We need a panel for the control wiring in the front left corner of a breaker truck. It goes in from the front with its board and rail in place, and is wired there. Measure from the left wall's inner face and the floor plate's top.

Fixings: two M6 nuts under the floor, 36 and 136 mm from the wall, and an M5 stud on the wall, 367 mm up, in the same upright plane as the nuts. Floor and wall are powder-coated; the stud is bare. The mechanism's front plate begins 262 mm from the wall, and a beam passes 480 mm up.

It carries 27 terminals with end clamps, 151 mm long together, on a DIN rail; a circuit board 130 × 100 mm with holes 120 × 90 mm apart; seven screwed cable-tie mounts; and the motor's earth screw, M5. The cubicle's wires arrive 430 mm up, the mechanism's 256 mm up. Every operation shakes the truck. Dry air, 300 a year.

The motor's earth wire ends here, so the panel itself must conduct. Galvanised sheet does so without masking or plating; I take 2 mm, laser cut and folded.

It is 160 mm wide, to suit the terminal row, and 440 mm high. A foot 42 mm deep folds forward onto the floor, where a hex key reaches its screws. A sheet this tall would whip on its foot alone, so an ear at the left edge folds forward along the wall and takes the stud. The foot's holes are slots with 3 mm of extra length, and the ear's hole is 8 mm for the M5 stud, so the panel settles without strain. Foot and ear lie on paint, so a serrated flange nut on the bare stud leads the motor's earth from the ear into the case.

The rail sits 334 mm up, between the two bundles: the cubicle's wires drop into the upper clamps and the mechanism's rise into the lower ones. The board is below, centred at 158 mm.

Two-millimetre sheet holds no useful thread, so rail, earth screw and tie mounts get holes for clinch nuts, 5.4 mm for M4 and 6.4 mm for M5.

The part in build123d (millimetres):

```python
"""Wiring panel. x = 0 is its middle, 86 mm from the wall; y = 0 is its front face, and -y looks to the front; z = 0 is the floor plate's top.

Places among the constants count from the truck's middle, its front and the ground, so their heights are 60 mm more than the brief's.
"""

from math import acos, atan2, cos, degrees, dist, radians, sin
from build123d import *

def polar(r, angle, centre=(0, 0)):
    return (centre[0] + r * cos(radians(angle)), centre[1] + r * sin(radians(angle)))


def heading(a, b):
    return degrees(atan2(b[1] - a[1], b[0] - a[0]))


def grid(du, dv, centre=(0, 0)):
    return [(centre[0] + i * du / 2, centre[1] + j * dv / 2) for i in (-1, 1) for j in (-1, 1)]


def ring(r, count, start=0, centre=(0, 0)):
    return [polar(r, start + k * 360 / count, centre) for k in range(count)]


SIDES = (-1, 1)  # left, right
CLEAR = {3: 3.4, 4: 4.5, 5: 5.5, 6: 6.6, 8: 9, 10: 11, 12: 13.5, 14: 16, 16: 17.5}
CASE_X, WALL_T = 390, 4
INNER_X = CASE_X - WALL_T
CASE_BOTTOM = 56
FLOOR_T = 4
FLOOR_Z = CASE_BOTTOM + FLOOR_T
OUTER_RIB_X = 208
CROSS_Y = 74
CROSS_T = 6
PANEL_T = 2
CHEEK_X = 110
CHEEK_T = 10
CHEEK_OUT = CHEEK_X + CHEEK_T
LOOM_HOLES = {-1: (80, 316), 1: (100, 380)}
PANEL_X, PANEL_Y, PANEL_W, PANEL_H, PANEL_FOOT = -300, 90, 160, 440, 42
PANEL_STUD, PANEL_EAR_W, PANEL_EAR_HOLE, PANEL_SLOT = (62, 427), 30, 8, 3  # an ear ties the panel to the left wall
BOARD_HOLES = (120, 90)
BOARD_Z = 218
BOARD_BLOCKS = (-39, -3.5, 35)
BLOCK_PITCH = 7.5
MOTOR_BLOCK = BOARD_BLOCKS[2] + 1.5 * BLOCK_PITCH
STRIP_Z = 394
LOOM_Z, INLET_Z, EARTH_STUD = LOOM_HOLES[-1][1], 490, (PANEL_X, 145)  # on the panel: the looms under and over the strip, the motor's earth
PANEL_SCREWS = [(PANEL_X + s * 50, PANEL_Y - 28) for s in SIDES]  # x, y
MOUNT_REACH = 12
MOUNTS = {
    "lead": (16, "panel", (-313, PANEL_Y, INLET_Z), "-Y", 180),
    "service": (5.6, "panel", (-250, PANEL_Y, INLET_Z), "-Y", 180),
    "test": (5.6, "panel", (-232, PANEL_Y, INLET_Z), "-Y", 180),
    "trunk 1": (7, "panel", (-327, PANEL_Y, LOOM_Z), "-Y", 90),
    "trunk 2": (11.5, "panel", (-287, PANEL_Y, LOOM_Z), "-Y", 90),
    "trunk 3": (16, "panel", (-232, PANEL_Y, LOOM_Z), "-Y", 90),
    "motor": (6, "panel", (PANEL_X + MOTOR_BLOCK, PANEL_Y, 110), "-Y", 0),
    **{f"floor {k}": (6, "floor", (-175, y, FLOOR_Z), "+Z", 180) for k, y in enumerate((320, 220, 120), 1)},
    "test run": (5.6, "cross plate", (-150, CROSS_Y + CROSS_T, 686), "+Y", 90),
    "test drop": (5.6, "cross plate", (-214, CROSS_Y + CROSS_T, 580), "+Y", 0),
    "service drop": (5.6, "cross plate", (-242, CROSS_Y + CROSS_T, 562), "+Y", 180),
    "service run": (5.6, "rib", (-OUTER_RIB_X, 208, 588), "+X", -90),
    "cut-off 1": (6, "right cheek", (CHEEK_OUT, 104, 315), "+X", 180),
    "cut-off 2": (6, "right cheek", (CHEEK_OUT, 104, 215), "+X", 180),
    "cut-off 3": (6, "right cheek", (CHEEK_OUT, 112, 120), "+X", 180),
    "charged 1": (7, "left cheek", (-CHEEK_OUT, 85, 222), "-X", 0),
    "charged 2": (7, "left cheek", (-CHEEK_OUT, 130, 112), "-X", -90),
    "charged 3": (7, "left cheek", (-CHEEK_OUT, 218, 100), "-X", -90),
    "charged 4": (7, "left cheek", (-CHEEK_OUT, 350, 75), "-X", -90),
    "charged 5": (7, "left cheek", (-CHEEK_OUT, 430, 160), "-X", 180),
    "charged 6": (7, "left cheek", (-CHEEK_OUT, 424, 222), "-X", 0),
}


def outline(*corners):
    """A polygon; a corner (u, v, r) is rounded."""
    with BuildSketch() as s:
        Polygon(*[c[:2] for c in corners], align=None)
        for c in corners:
            if len(c) > 2:
                fillet(s.vertices().sort_by_distance((c[0], c[1], 0))[0], c[2])
    return s.sketch


def discs(d, *centres):
    with BuildSketch() as s:
        with Locations(*(centres or [(0, 0)])):
            Circle(d / 2)
    return s.sketch


def belt(*circles):
    """The outline of a lever: tangents and arcs round circles (u, v, r), taken counter-clockwise."""
    pairs = list(zip(circles, circles[1:] + circles[:1]))
    normals = [heading(a, b) - degrees(acos((a[2] - b[2]) / dist(a[:2], b[:2]))) for a, b in pairs]
    with BuildSketch() as s:
        with BuildLine():
            for (a, b), n, before in zip(pairs, normals, normals[-1:] + normals[:-1]):
                ThreePointArc(polar(a[2], before, a), polar(a[2], before + (n - before) % 360 / 2, a), polar(a[2], n, a))
                Line(polar(a[2], n, a), polar(b[2], n, b))
        make_face()
    return s.sketch


def slot(a, b, width):
    return belt((*a, width / 2), (*b, width / 2))


def folded(t, r, *path):
    """The section of a sheet t thick along its middle line, bent with inside radius r."""
    ways = [heading(a, b) for a, b in zip(path, path[1:])]
    left, right = [], []
    for point, before, after in zip(path, ways[:1] + ways, ways + ways[-1:]):
        bend = (after - before + 180) % 360 - 180
        for side, edge in ((1, left), (-1, right)):
            corner = polar(side * t / 2 / cos(radians(bend / 2)), before + bend / 2 + 90, point)
            edge.append((*corner, r if side * bend > 0 else r + t) if abs(bend) > 0.01 else corner)
    return outline(*right, *left[::-1])


SKETCH_PLANES = {"X": (Plane.YZ, Vector(1, 0, 0)), "Y": (Plane.XZ, Vector(0, 1, 0)), "Z": (Plane.XY, Vector(0, 0, 1))}


def pad(sketch, start, end, along="Z", mode=Mode.ADD):
    """Extrudes between two coordinates. The sketch's (u, v) are (y, z) along X, (x, z) along Y and (x, y) along Z."""
    plane, way = SKETCH_PLANES[along]
    extrude(Pos(way * start) * (plane * sketch), end - start, dir=way, mode=mode)


def pocket(sketch, start, end, along="Z"):
    pad(sketch, start, end, along, Mode.SUBTRACT)


def drill(d, centres, start, end, along="Z"):
    pocket(discs(d, *centres), start, end, along)


def shifted(points, origin):
    return [(p[0] - origin[0], p[1] - origin[1]) for p in points]


CLINCH_NUTS = {4: (7.9, 5.4), 5: (8.7, 6.4)}  # body, shank
WAYS = {"+X": ((0, 1, 0), (1, 0, 0)), "-X": ((0, 1, 0), (-1, 0, 0)), "+Y": ((1, 0, 0), (0, 1, 0)), "-Y": ((1, 0, 0), (0, -1, 0)),
        "+Z": ((1, 0, 0), (0, 0, 1)), "-Z": ((1, 0, 0), (0, 0, -1))}


def at(x, y, z, way="+Z", turn=0):
    """Puts a piece's origin there, with its z along the way, turned about it."""
    return Plane((x, y, z), *WAYS[way]).location * Rot(0, 0, turn)


def mount_place(name):
    _, _, foot, way, turn = MOUNTS[name]
    return at(*foot, way, turn)


def mount_screws(wall):
    return [tuple((mount_place(name) * Pos(0, MOUNT_REACH, 0)).position) for name in MOUNTS if MOUNTS[name][1] == wall]


PANEL_NUTS = {4: ring(50, 2, 0, (PANEL_X, STRIP_Z)), 5: [EARTH_STUD, *[(x, z) for x, _, z in mount_screws("panel")]]}  # DIN rail; earth lug and tie mounts

t, wall, (stud_y, stud_z) = PANEL_T, -INNER_X - PANEL_X, shifted([PANEL_STUD], (PANEL_Y, FLOOR_Z))[0]
with BuildPart() as p:
    pad(folded(t, t, (-PANEL_FOOT, t / 2), (t / 2, t / 2), (t / 2, PANEL_H)), -PANEL_W / 2, PANEL_W / 2, "X")
    pad(folded(t, t, (wall + t / 2, -PANEL_FOOT), (wall + t / 2, t / 2), (0, t / 2)), stud_z - PANEL_EAR_W / 2, stud_z + PANEL_EAR_W / 2)
    fillet(p.edges().filter_by(Axis.Y).group_by(Axis.Z)[-1], 4)
    drill(PANEL_EAR_HOLE, [(stud_y, stud_z)], wall, wall + t, "X")
    for x, y in shifted(PANEL_SCREWS, (PANEL_X, PANEL_Y)):
        pocket(slot((x - PANEL_SLOT / 2, y), (x + PANEL_SLOT / 2, y), CLEAR[6]), 0, t)
    drill(4.2, grid(*BOARD_HOLES, (0, BOARD_Z - FLOOR_Z)), 0, t, "Y")
    for d, centres in PANEL_NUTS.items():
        drill(CLINCH_NUTS[d][1], shifted(centres, (PANEL_X, FLOOR_Z)), 0, t, "Y")

result = p.part
```
